In a robot goalkeeper this bracket holds a spindle and its reducer in line, and ties both to the chassis. Datum: the swing axis where it meets the spindle's mounting face; x right, y backward, z up, mm.
- Spindle housing in front: spigot 62, six M6 on 86.
- Reducer, behind, its front mounting face at y 106: pilot 40, four M5 on 52, coaxial with the spindle.
- Uprights: front faces at y 5.5, M8 at (±85, ±34); 124 clear between them.
- Cross member: top at z −64, front edge at y 60.5, M8 at x ±46, y 82.5.
- Two upright shock absorbers, M20 × 1.5, at x ±42, y 27.
- Switch holder: stands at z −58, M4 at x ±49, y 67.
- A stop arm of 55 radius turns inside. The lid is at z 58.
- Loads: 314 N m tipping backward; 60 N m about the axis from the drive; at an end stop, 3.9 kN on average down on one shock absorber (59 J over 15 mm).

Quantity: 200 a year.

Spindle and reducer must share one axis, 106 mm apart, with room for a turning arm between them. A U folded from 6 mm S355 gives two walls and a floor in one piece without tooling. Folding won't hold them square enough, so both pilots are then bored in line and the outer faces are milled by 0.5 mm, leaving walls of 5.5 mm.

The front wall has wings, 200 mm wide, that bear on the uprights. Across their 68 mm bolt pitch, 314 N m pulls each lower M8 with about 2.3 kN, well within a class 8.8 screw. Floor and rear wall are only 116 mm wide, so the floor fits between the uprights with 4 mm on each side.

The floor lies 58 mm under the axis, 3 mm clear of the arm's circle. It is tapped for the shock absorbers, so their depth can be set by turning. These two holes are drilled and tapped after folding: they start 4 mm from the bend, which would pull them oval. At an end stop one absorber pushes down with 3.9 kN. Taken as a beam from the front wall to the cross member's edge, 58 mm long, half the floor less the hole (38 × 6 mm) bends with 55 N m, or about 240 MPa. With a peak a quarter higher that is 300 MPa, still under the yield of 355. The front wall's crown ends 51 mm above the axis, under the lid.

The model, in CadQuery:

```python
"""Drive bracket. A U that stands on the cross member (BRIDGE), its wings against the uprights. Both pilots are bored in line, and both walls faced square to them; the origin is on the axis, in its front face. The constants' y places count from the robot's middle, where this origin lies at SPINDLE_Y."""

import math
import cadquery as cq

CLEARANCE = {3: 3.4, 4: 4.5, 5: 5.5, 6: 6.6, 8: 9}
UPRIGHT_D = 95
UPRIGHT_FRONT = -102
UPRIGHT_BACK = UPRIGHT_FRONT + UPRIGHT_D
FIX_X = 85  # from the axis to the M8 holes in each wing
BRACKET_T, BRACKET_R, BRACKET_W, BRACKET_DROP, SKIM = 6, 8, 116, 58, 0.5  # both walls are faced by the last
WING_W, WING_H, WING_BOLTS, CROWN_R, REAR_WALL_H = 200, 92, 68, 52, 38
BRIDGE_BOLT = (46, -25)
SPINDLE_Y = UPRIGHT_FRONT - BRACKET_T + SKIM
FLANGE_PCD = 86
SPIGOT_D = 62
ARM_Z = -17
ARM_T = 20
BUFFER_X = 42
BUFFER_D = 20
BUFFER_Y = SPINDLE_Y - ARM_Z + ARM_T / 2
SWITCH_Y = SPINDLE_Y + 56
ARCH_SCREW = (49, SWITCH_Y + 11)
REDUCER_Y = UPRIGHT_BACK + BRACKET_T - SKIM
REDUCER_PILOT = 40
REDUCER_PCD = 52


def sin(angle):
    return math.sin(math.radians(angle))


def cos(angle):
    return math.cos(math.radians(angle))


def grid(width, height, at=(0, 0)):
    return [(at[0] + i * width / 2, at[1] + j * height / 2) for i in (-1, 1) for j in (-1, 1)]


def ring(diameter, count, start=0):
    return [(diameter / 2 * cos(start + 360 * k / count), diameter / 2 * sin(start + 360 * k / count)) for k in range(count)]


WING_HOLES = grid(2 * FIX_X, WING_BOLTS)
BRIDGE_HOLES, BUFFER_HOLES, ARCH_HOLES = ([(side * x, y) for side in (-1, 1)] for x, y in (BRIDGE_BOLT, (BUFFER_X, BUFFER_Y), ARCH_SCREW))
FLANGE_HOLES = ring(FLANGE_PCD, 6)
REDUCER_HOLES = ring(REDUCER_PCD, 4, 45)


def trough(front, back, floor, radius):
    """A block up to the crown, with its two long bottom edges rounded."""
    return (
        cq.Workplane("XY", origin=(0, front, floor))
        .box(WING_W, back - front, CROWN_R - floor, centered=(True, False, False))
        .edges("|X and <Z")
        .fillet(radius)
    )


def folded_bracket():
    """The drive bracket before its walls are faced."""
    front, back, floor = -SKIM, REDUCER_Y - SPINDLE_Y + SKIM, -BRACKET_DROP - BRACKET_T
    bracket = trough(front, back, floor, BRACKET_R + BRACKET_T).cut(
        trough(front + BRACKET_T, back - BRACKET_T, floor + BRACKET_T, BRACKET_R)
    )

    front_plane = cq.Workplane("XZ", origin=(0, front, 0))
    outline = (
        front_plane.rect(WING_W, WING_H).extrude(front - back)
        .edges("|Y").fillet(8)
        .union(front_plane.center(0, floor / 2).rect(BRACKET_W, -floor).extrude(front - back))
        .union(front_plane.circle(CROWN_R - 1).extrude(front - back))
    )
    bracket = bracket.intersect(outline)

    front_holes = (
        front_plane.circle(SPIGOT_D / 2)
        .pushPoints(FLANGE_HOLES).circle(6 / 2)
        .pushPoints(WING_HOLES).circle(CLEARANCE[8] / 2)
        .extrude(-BRACKET_T)
    )
    bracket = bracket.cut(front_holes)

    back_plane = cq.Workplane("XZ", origin=(0, back, 0))
    rear_wall = (
        back_plane.center(0, REAR_WALL_H - WING_W / 2)
        .rect(BRACKET_W, WING_W).extrude(BRACKET_T)
        .edges("|Y").fillet(20)
    )
    bracket = bracket.cut(back_plane.rect(2 * WING_W, 2 * CROWN_R).extrude(BRACKET_T).cut(rear_wall))
    rear_holes = (
        back_plane.circle(REDUCER_PILOT / 2)  # PLE60 reducer: pilot 40, four M5 on 52
        .pushPoints(REDUCER_HOLES).circle(CLEARANCE[5] / 2)
        .extrude(BRACKET_T)
    )
    bracket = bracket.cut(rear_holes)

    for holes, diameter in ((BUFFER_HOLES, BUFFER_D), (BRIDGE_HOLES, CLEARANCE[8]), (ARCH_HOLES, 4)):
        bracket = bracket.cut(
            cq.Workplane("XY", origin=(0, 0, floor))
            .pushPoints([(x, y - SPINDLE_Y) for x, y in holes])
            .circle(diameter / 2)
            .extrude(BRACKET_T)
        )
    return bracket


result = folded_bracket().intersect(
    cq.Workplane("XY").box(2 * WING_W, REDUCER_Y - SPINDLE_Y, WING_W, centered=(True, False, True))
)
```
